A 60 kg indoor door turns about this part (200,000 a year), which a frame knuckle grips at 8 mm diameter while two plastic-lined door knuckles swing on it, each pushing sideways with up to 105 N. Taking the top face of the upper knuckle as zero and measuring down, the liners bear from 16 to 24 mm and from 76 to 84 mm, the frame knuckle sits from 25 to 75 mm, and a bottom cap's plug begins at 91.5 mm. A top cap with a 6.0 mm socket, running from 2 mm above zero to 4 mm below, has to be fixed on. The upper liner's spring fingers have a 7.4 mm bead at 5.1 to 5.5 mm, widening downward at 30 degrees; they should stop the part from creeping up more than 1 mm, yet let it be driven in from above and tapped out.

Strength is no problem at 8 mm: 105 N acting 5 mm from the frame knuckle bends the shank with 525 / 50 = 10.5 MPa. That allows plain C10C wire, cold headed and zinc plated, since the knuckles and the caps hide it.

The pin is 92.5 mm long, from the socket's floor to 1 mm above the bottom plug. Its lower end tapers from 8 to 5 mm over 5 mm, which finds the bores and spreads the fingers gradually.

Near the top the shank drops to a 6.1 mm spigot through a 30 degree cone, the same slope as the bead's. I place the cone 0.2 mm below the bead: the fingers close behind it, and the pin rises only that far before they stop it. A firm tap still drives the cone through.

The spigot is knurled and 0.1 mm over the socket, with a short lead-in, so the cap presses on. Every step narrows toward an end, which suits heading.

CAD program (FreeCAD, mm):

```python
"""Pin."""

import FreeCAD as App
import Part
from FreeCAD import Vector
from math import radians, tan

HEIGHT = 100
KNUCKLE_L = 24  # leaves room for a 50 mm frame knuckle between the flanges
PIN_D = 8  # the frame part's knuckle goes on this
SPIGOT_D = 6.1  # knurled
TIP_D, TIP_L = 5, 5
TIP_ROOM = 1  # to the bottom cap's plug
END_PLAY = 0.2  # the pin rises so far before the bead meets its shoulder
SLEEVE_L = 19.5
BEAD_D, BEAD_L = PIN_D - 0.6, 1
CATCH = 30  # degrees from the axis; bead and shoulders part under a hand's pull
CAP_H = 3.8
COLLAR_H = 0.5
STEM_L = 4
CAP_FLOOR = 2.3
PLUG_L = 4.5  # of the pin's diameter, beyond the stem
LEAD_L, LEAD_DEPTH = 0.6, 0.15  # lead-in on stems and spigot
CAP_RISE = CAP_H + COLLAR_H
MID_Z = CAP_RISE + HEIGHT / 2
STEM_END = CAP_RISE + STEM_L
PLUG_END = STEM_END + PLUG_L
TIP_Z = PLUG_END + TIP_ROOM
PIN_L = 2 * MID_Z - CAP_FLOOR - TIP_Z


def catch_at(d):
    """How far from a cap's outer face the cone of the bead's flank has the diameter d."""
    return CAP_RISE + KNUCKLE_L - SLEEVE_L + BEAD_L + (d - BEAD_D) / 2 / tan(radians(CATCH))


def pin_outline():
    """Half section of the pin, as (r, z) from the tip."""
    cap_face = PIN_L + CAP_FLOOR
    shoulder = [(d / 2, cap_face - catch_at(d) - END_PLAY) for d in (PIN_D, SPIGOT_D)]
    return [(0, 0), (TIP_D / 2, 0), (PIN_D / 2, TIP_L), *shoulder,
            (SPIGOT_D / 2, PIN_L - LEAD_L), (SPIGOT_D / 2 - LEAD_DEPTH, PIN_L), (0, PIN_L)]


points = [Vector(r, 0, z) for r, z in pin_outline()]
profile = Part.Face(Part.makePolygon(points + points[:1]))
result = profile.revolve(Vector(0, 0, 0), Vector(0, 0, 1), 360)
Part.show(result)
```
